The outer cover of a robot's shin: it protects the knee servo and lets its heat out. Datum: knee axis at the leg's mid-plane, leg standing; x outward, y away from the horn, z up, mm. The servo lies along a line outward and 60° below level.
- Servo and posts: 10 to each side of that line, from 17.2 above the axis to 37.5 below.
- Back plate at y 18.1: screws, 2.2 mm, 15 above and below the axis along the servo's line, 12.4 outward from that line.
- Shin: y -8.7 to 12, from 39 down the servo's line; outer face of radius 117.5 about x -78.4, z -74.2, with a cross slot (neck 4.3, foot 6.2, depth 2.0) at 7.5° above level.
- Foot: a shallow bed tapers to 10 wide at z -77.
- Two wires, 1.1 each, must pass between cover and servo.
- The thigh's bridge passes 25.5 from the axis.
- Knocks only. Three a year.

It carries no leg load, so a 2.4 mm PLA skin does over the shin. It is printed on edge, which makes the bowed face smooth.

Over the servo it is 30 mm wide and stands 15 mm from the servo's line. Five round-ended vents, 14 x 4 mm at 7.5 mm pitch, open onto the case. Below, it narrows to 24 mm, and its end tapers into the foot's bed.

A dovetail rib slides into the shin's slot from the horn side and holds the lower half without screws. Two screws through the back plate then stop it from sliding out.

The top corner would reach 25.0 mm from the knee axis, against a bridge at 25.5. A 3 mm radius brings it to 23.8.

The wires run in a channel 3.1 mm wide, which leaves 1.6 mm beside the servo's posts. One side of it slopes so that it prints cleanly. A skirt 8 mm deep with three slots covers the shin's edge on the horn side.

CAD program (CadQuery, mm):

```python
"""Tibia shield right."""

import math
import cadquery as cq

FEMUR = 80
FEMUR_RISE = 30
LIFT_Z = 79
FEMUR_FACE = -34
KNEE_Z = LIFT_Z + FEMUR * math.sin(math.radians(FEMUR_RISE))
KNEE_TILT = FEMUR_RISE - 90  # the knee servo lies square to the femur
SMALL_PILOT = 1.8
PLAY = 0.2
EDGE = 1
SERVO_NEAR = -10.2
SERVO_BELOW = -26.6
HORN_TOP = 17.3
PLATE_T = 5
CARRIER_T = 5
HORN_RECESS = 2
CARRIER_FOOT = HORN_TOP - HORN_RECESS
CARRIER_TOP = CARRIER_FOOT + CARRIER_T
LINK_FACE = CARRIER_TOP + PLATE_T
POCKET_PLAY = 0.3
POST_T = 6.7
CRADLE_W = 20
POST_NEAR = SERVO_NEAR - POCKET_PLAY
CRADLE_NEAR = POST_NEAR - POST_T
BACK_IN = SERVO_BELOW - PLAY
LUG_Y = FEMUR_FACE + LINK_FACE  # the lugs' seat of the lift and knee servos
SHIELD_FACE, SHIELD_TOP, SHIELD_HALF, SHIELD_SKIN, SHIELD_EDGE = 15, -20, 12, 2.4, 1.5
SHIELD_INSIDE, SHIELD_LIP = CRADLE_W / 2 + PLAY, 6
SHIELD_WAIST = (19, 33)  # along the servo, where the shield narrows
BOW_START, BOW_R = 25, 120
SKIRT_DEPTH, SKIRT_START = 8, 39
SKIRT_SLOTS, SKIRT_SLOT, SKIRT_SLOT_DEPTH = (20, 14, 8), (6, 2), 4.5
VENTS, VENT_FIRST, VENT_PITCH, VENT_LENGTH, VENT_W, VENT_Y = 5, -7.5, 7.5, 14, 4, 1.5
SHIELD_SCREWS, SHIELD_PILOT_DEPTH = [(-15, 12.4), (15, 12.4)], 7.5
DOVETAIL_AT, DOVETAIL = 7.5, (4, 6, 2)
CHANNEL_Y, CHANNEL_DEPTH, CHANNEL_MOUTH = (5.5, 8.6), 1.4, 26  # its floor, and where it opens to the side
ANKLE_Z, TONGUE_Z, TONGUE_END_Z, TONGUE_HALF = 53.5, 50, 42, 5


def side(y):
    """The plane of a side view at y; it faces the horn side."""
    return cq.Workplane("XZ", origin=(0, y, 0))


def along_servo(down, out):
    """A point of the tibia's side view, down along the knee servo and out toward the shield."""
    c, s = math.cos(math.radians(KNEE_TILT)), math.sin(math.radians(KNEE_TILT))
    return (down * c - out * s, down * s + out * c)


KNEE_DOWN = along_servo(1, 0)
KNEE_SEAT = cq.Plane(origin=(0, LUG_Y, 0), xDir=(KNEE_DOWN[0], 0, KNEE_DOWN[1]), normal=(0, -1, 0))
BOW_CENTRE = along_servo(BOW_START, SHIELD_FACE - BOW_R)


def on_bow(depth, angle):
    r, a = BOW_R - depth, math.radians(angle)
    return (BOW_CENTRE[0] + r * math.cos(a), BOW_CENTRE[1] + r * math.sin(a))


def bow_outline(y, depth):
    """All of the tibia's side view that lies deeper than depth under the shield's face."""
    top, start, end = along_servo(SHIELD_TOP, SHIELD_FACE - depth), on_bow(depth, FEMUR_RISE), on_bow(depth, -10)
    return (
        side(y)
        .polyline([end, BOW_CENTRE, along_servo(SHIELD_TOP, SHIELD_FACE - BOW_R), top, start])
        .threePointArc(on_bow(depth, 10), end)
        .close()
    )


def dovetail(length):
    """The rib under the shield that slides into the tibia frame."""
    neck, foot, depth = DOVETAIL
    return (
        side(0)
        .transformed(rotate=(0, 0, DOVETAIL_AT), offset=(*on_bow(SHIELD_SKIN, DOVETAIL_AT), 0))
        .polyline([(1, -neck / 2), (1, neck / 2), (0, neck / 2), (-depth, foot / 2), (-depth, -foot / 2), (0, -neck / 2)])
        .close()
        .extrude(length, both=True)
    )


wide, ankle = LUG_Y - BACK_IN, ANKLE_Z - KNEE_Z
face = cq.Plane(
    origin=KNEE_SEAT.toWorldCoords((0, SHIELD_FACE, LUG_Y)), xDir=KNEE_SEAT.xDir, normal=KNEE_SEAT.yDir
)  # x down the servo, y as the leg's
end = BOW_START + BOW_R

shield = bow_outline(-SHIELD_HALF, 0).extrude(-SHIELD_HALF - wide)
waist = (
    cq.Workplane(face)
    .polyline([(SHIELD_WAIST[0], wide), (SHIELD_WAIST[1], SHIELD_HALF), (end, SHIELD_HALF), (end, wide)])
    .close()
    .extrude(2 * BOW_R, both=True)
)
shield = shield.cut(waist)
shield = shield.edges("|Y").edges(">Z").fillet(2 * SHIELD_EDGE)
shield = shield.faces("<Y").edges().chamfer(SHIELD_EDGE)

# room for the servo and its posts, under a lip
room = (
    cq.Workplane(KNEE_SEAT)
    .polyline([
        (SHIELD_TOP, -2 * BOW_R),
        (SKIRT_START + PLAY, -2 * BOW_R),
        (SKIRT_START + PLAY, SHIELD_INSIDE),
        (CRADLE_NEAR - PLAY, SHIELD_INSIDE),
        (CRADLE_NEAR - PLAY, SHIELD_FACE - SHIELD_LIP),
        (SHIELD_TOP, SHIELD_FACE - SHIELD_LIP),
    ])
    .close()
    .extrude(2 * wide, both=True)
)
shield = shield.cut(room)

# hollow behind the skirt, the skin and the tongue
below_servo = (
    cq.Workplane(KNEE_SEAT)
    .center(SKIRT_START - PLAY + BOW_R / 2, 0)
    .rect(BOW_R, 4 * BOW_R)
    .extrude(4 * wide, both=True)
)
below_ankle = (
    side(0)
    .center(0, ankle + PLAY - BOW_R / 2)
    .rect(4 * BOW_R, BOW_R)
    .extrude(4 * wide, both=True)
)
rib = dovetail(4 * wide)
for depth, y, below in (
    (SKIRT_DEPTH, -SHIELD_HALF, below_servo),
    (SHIELD_SKIN, LUG_Y, below_servo),
    (SHIELD_SKIN, -SHIELD_HALF, below_ankle),
):
    shield = shield.cut(bow_outline(y, depth).extrude(-2 * wide).intersect(below).cut(rib))

# the shield's lower end, seen from outside (y, z), with the floor at z = 0
around_tongue = (
    cq.Workplane("YZ", origin=(0, 0, -KNEE_Z))
    .polyline([
        (-2 * wide, 0),
        (2 * wide, 0),
        (2 * wide, ANKLE_Z),
        (SHIELD_HALF + 1, ANKLE_Z),
        (SHIELD_HALF + 1, TONGUE_Z + 1),
        (TONGUE_HALF, TONGUE_END_Z),
        (-TONGUE_HALF, TONGUE_END_Z),
        (-SHIELD_HALF - 1, TONGUE_Z + 1),
        (-SHIELD_HALF - 1, ANKLE_Z),
        (-2 * wide, ANKLE_Z),
    ])
    .close()
    .extrude(BOW_R, both=True)
)
shield = shield.cut(around_tongue)
shield = shield.edges("|Y").edges("<X").fillet(EDGE)

vents = (
    cq.Workplane(face)
    .pushPoints([(VENT_FIRST + k * VENT_PITCH, VENT_Y) for k in range(VENTS)])
    .slot2D(VENT_LENGTH, VENT_W, 90)
    .extrude(-SHIELD_LIP)
)
shield = shield.cut(vents)
for a in SKIRT_SLOTS:
    slot = (
        side(LUG_Y)
        .transformed(rotate=(0, 0, a + 90), offset=(*on_bow(SKIRT_SLOT_DEPTH, a), 0))
        .slot2D(*SKIRT_SLOT)
        .extrude(SHIELD_HALF)
    )
    shield = shield.cut(slot)

(near, far), floor, lip = CHANNEL_Y, SHIELD_INSIDE + CHANNEL_DEPTH, SHIELD_FACE - SHIELD_LIP
channel = (  # one side slopes, for the printer
    cq.Workplane(
        cq.Plane(
            origin=KNEE_SEAT.toWorldCoords((SHIELD_TOP, 0, LUG_Y)), xDir=KNEE_SEAT.yDir, normal=KNEE_SEAT.xDir * -1
        )
    )
    .polyline([(lip - EDGE, near), (floor, near), (floor, far), (lip - EDGE, far + floor - lip + EDGE)])
    .close()
    .extrude(SHIELD_TOP - CHANNEL_MOUTH)
)
mouth = (
    cq.Workplane(face)
    .workplane(offset=floor - SHIELD_FACE)
    .moveTo(CHANNEL_MOUTH, near)
    .rect(SKIRT_START + PLAY - CHANNEL_MOUTH, wide, centered=False)
    .extrude(-SHIELD_LIP)
)
pilots = (
    cq.Workplane(KNEE_SEAT)
    .workplane(offset=BACK_IN)
    .pushPoints(SHIELD_SCREWS)
    .circle(SMALL_PILOT / 2)
    .extrude(SHIELD_PILOT_DEPTH)
)
shield = shield.cut(channel).cut(mouth).cut(pilots)

result = shield
```
